The rear of a lifting deck hangs on two pivots, each held by a pair of these lugs. Take the pivot's axis as datum.

The deck's rear plate has its inner face 25 mm behind the axis, and its lower edge is 30 mm below. Between the lugs turns an arm end, 45 mm wide over its bushes. The pin is 25 mm thick and has 62 mm between the faces of head and nut; the nut is 32 mm across flats.

One pin may carry 6 kN down, with the crates at the rear, or 3.5 kN up, with them at the front and the deck raised. Outdoors, in rain. 800 a year.

With 0.5 mm of play at each side of the arm, the lugs stand 46 mm apart. The pin's 62 mm then leaves 8 mm for each.

Each lug carries 3 kN. Beside the hole 22.7 x 8 mm of metal is left, so the stress is 17 MPa and S235 is ample. The hole is 25.3 mm, for an easy fit on the pin. The ear round it has a radius of 24 mm, which backs the whole nut and stays above the plate's lower edge.

The load acts 25 mm from the plate and tries to peel the lug off. The root therefore runs from 24 mm below the axis to 100 mm above, which gives 124 mm of weld, and the front edge slopes back to it. Laser cutting gives outline and hole in one go, with nothing to machine.

CAD program (build123d, mm):

```python
"""Deck lug."""

import math
from build123d import *

FOOT = (-808, 445)
PIN_D = 25
LUG_T = 8
DECK_Y = 838
END_T = 5
DECK_IN = DECK_Y - END_T
CUT = Mode.SUBTRACT


def polar(centre, radius, angle):
    return centre[0] + radius * math.cos(angle), centre[1] + radius * math.sin(angle)


def wrap(*circles):
    """The outline drawn anticlockwise round circles (x, y, r): r = 0 is a corner, a negative r a hollow."""
    pairs = list(zip(circles, circles[1:] + circles[:1]))
    ways = [math.atan2(b[1] - a[1], b[0] - a[0]) + math.asin((a[2] - b[2]) / math.dist(a[:2], b[:2])) - math.pi / 2 for a, b in pairs]
    with BuildSketch() as sketch:
        with BuildLine():
            for k, (a, b) in enumerate(pairs):
                if a[2]:
                    turn = math.copysign((math.copysign(1, a[2]) * (ways[k] - ways[k - 1])) % math.tau, a[2])
                    ThreePointArc(*(polar(a, a[2], ways[k] - f * turn) for f in (1, 0.5, 0)))
                Line(polar(a, a[2], ways[k]), polar(b, b[2], ways[k]))
        make_face()
    return sketch.sketch


back = -DECK_IN - FOOT[0]
with BuildPart() as lug:
    with BuildSketch():
        add(wrap((back, -24, 0), (0, 0, 24), (back + 12, 100, 0), (back, 100, 0)))
        Circle((PIN_D + 0.3) / 2, mode=CUT)
    extrude(amount=LUG_T)

result = lug.part
```
